Carries the arrival of a moving part through a hollow stop screw to an inductive switch. Distances are from the screw's striking face.

- Screw bore: 3.1 mm up to 20 mm, then 4.7 mm up to 33.3 mm
- Guide bush: bore 3.1 mm, from 33.3 to 36.3 mm, fitted after the pin
- Switch face at 39.3 mm, sensing distance 1.5 mm; it must never be touched
- Moving part: pushes the pin flush with the striking face at about 105 mm/s
- Return spring: 4.4 mm outside, 3.6 mm inside, between pin and bush, 1.6 to 2.6 N
- Light grease, 0 to 50 °C
- 2,000 a year

An inductive switch responds best to steel, and the forces are under 3 N, so free-cutting steel, blackened, will do. It is turned in one pass from each end, so the full bar behind the tool supports this thin part.

At rest the pin stands 2.5 mm out of the striking face, and its other end is at 36.3 mm, 3.0 mm from the switch and out of range. Pushed flush, it comes to 0.5 mm. That makes it 38.8 mm long.

The switch's 1.5 mm is rated on a steel plate as wide as the switch, 8 mm. The 2.9 mm end of a pin is sensed from roughly half as far, about 0.75 mm. So 0.5 mm should do, but with only some 0.25 mm in hand: try the first pins with the chosen switch before the rest are turned.

A 4.4 mm collar rests on the step at 20 mm and carries the spring. Behind it a 3.4 mm section guides the spring from inside and ends in a shoulder 2.9 mm before the bush. If the pin overruns, this shoulder stops it after another 0.4 mm, a nominal 0.1 mm before the switch.

The guided ends are 2.9 mm across, 0.2 mm free in their bores.

The model, in CadQuery:

```python
"""Sensing pin. In the stop screw's frame, at rest: the collar on its seat, the tip proud of the screw."""

import cadquery as cq

EDGE = 0.3
STOP_SHANK = 25
HEX_L = 5
STOP_COLLAR_T = 0.3
STOP_SPIGOT_L = 6
HOLDER_SEAT = STOP_SHANK + HEX_L + STOP_COLLAR_T
STOP_L = HOLDER_SEAT + STOP_SPIGOT_L
PIN_SEAT = 20
BUSH_L = 3
PIN_D, PIN_PROUD, PIN_TRAVEL = 2.9, 2.5, 2.9
PIN_COLLAR_D, PIN_COLLAR_T, PIN_GUIDE_D = 4.4, 1.2, 3.4
BUSH_Z = STOP_L - BUSH_L
SPRING_Z = PIN_SEAT + PIN_COLLAR_T


def turned(points):
    """A round piece, from the (radius, z) corners of its half section."""
    return cq.Workplane("XZ").polyline(points).close().revolve(360, (0, 0), (0, 1))


r, collar, guide, shoulder = PIN_D / 2, PIN_COLLAR_D / 2, PIN_GUIDE_D / 2, BUSH_Z - PIN_TRAVEL
result = turned([(0, -PIN_PROUD), (r - EDGE, -PIN_PROUD), (r, EDGE - PIN_PROUD), (r, PIN_SEAT), (collar, PIN_SEAT), (collar, SPRING_Z),
                 (guide, SPRING_Z), (guide, shoulder), (r, shoulder), (r, STOP_L - EDGE), (r - EDGE, STOP_L), (0, STOP_L)])
```
